The job is the round wall of a suction chamber that lifts sacks of up to 50 kg. The underside of its lid is the datum, and heights run down from there.

The lid is aluminium 5052, with a round edge of 260 mm. Below is a flat ring of the same alloy, 312 mm outside and 214 mm inside, with threads on a 230 mm circle that must stay clear within the wall. Both joints, and the joint with the side port, must be airtight for good.

The port is a short pipe, 69.9 mm outside, centred 63 mm down. Its 80 mm shoulder rests 130 mm from the drum's axis. The vent valve on it hangs to 153 mm when open, and must not reach lower than the ring's top.

Inside, the pressure is 28 kPa below the room's. The head knocks against pallets now and then. Keep it light. 200 a year.

The open valve sets the height: 160 mm keeps its lowest point 7 mm above the ring. The outside diameter of 260 mm matches the lid's edge and the port's shoulder. It leaves a 26 mm ledge on the ring for the weld, and the threads stay inside.

I cut a strip of 5052-H32 by laser, roll it and weld the seam. This alloy rolls cold without cracking and welds to lid and ring, which are the same. Turning it from tube would waste metal.

The vacuum asks for little: 0.028 x 130 / 3.04 gives 1.2 MPa round the wall. The 3.04 mm are there for welding without distortion and for knocks.

The port's hole is cut while the strip is flat. In the rolled wall it opens toward the outside, from 70.5 mm at its tightest to 72 mm, so the pipe slips in with 0.6 to 2 mm to spare, which the weld closes.

The part in FreeCAD (millimetres):

```python
"""Drum. z = 0 is the robot's flange; the lid's underside, where the drum begins, is at z = -1042.08. The port looks to +x."""

import math
import FreeCAD as App
import Part
from FreeCAD import Vector

FRAME = (178, 180, -545)  # half its length, half its inner width, underside
LIFT = dict(bore=63, stroke=300, square=75, length=421, cap=40.5, screws=56.5, collar=45, rod=20, shoulder=37, thread=32)
COUPLING = 50
ROD_PLATE = (280, 140, 19.05)
HEAD_TOP = FRAME[2] - LIFT["shoulder"] - LIFT["stroke"] - COUPLING
NECK = (139.7, 80, 100)  # square, height, bore
GASKET = 1.5
LID_TOP, LID = HEAD_TOP - ROD_PLATE[2] - NECK[1] - GASKET, 9.53
DRUM = (260, 160, 3.04)  # diameter, height, wall
RIM_TOP = LID_TOP - LID - DRUM[1]
VENT_X = 228
VENT_BLOCK = (DRUM[0] / 2 + 16, VENT_X + 52, 90, 118)  # x, width, height
VENT_BOTTOM = LID_TOP - LID - VENT_BLOCK[3]
VENT_PORT = Vector(0, 0, VENT_BOTTOM + 55)

NIPPLE = (70, 62, DRUM[0] / 2 - 10, VENT_BLOCK[0] - 4)  # outside, bore, ends

across, height, wall = DRUM
drum = Part.makeCylinder(across / 2, height, Vector(0, 0, RIM_TOP))
drum = drum.cut(Part.makeCylinder(across / 2 - wall, height, Vector(0, 0, RIM_TOP)))

port_radius = (NIPPLE[0] + 0.2) / 2
port_depth = across / 2 + 1 - NIPPLE[2]
port = Part.makeCone(
    port_radius,
    port_radius + port_depth * math.tan(math.radians(5)),
    port_depth,
    VENT_PORT + Vector(NIPPLE[2], 0, 0),
    Vector(1, 0, 0),
)
drum = drum.cut(port)  # cut flat, so it opens outward

result = drum
Part.show(result)
```
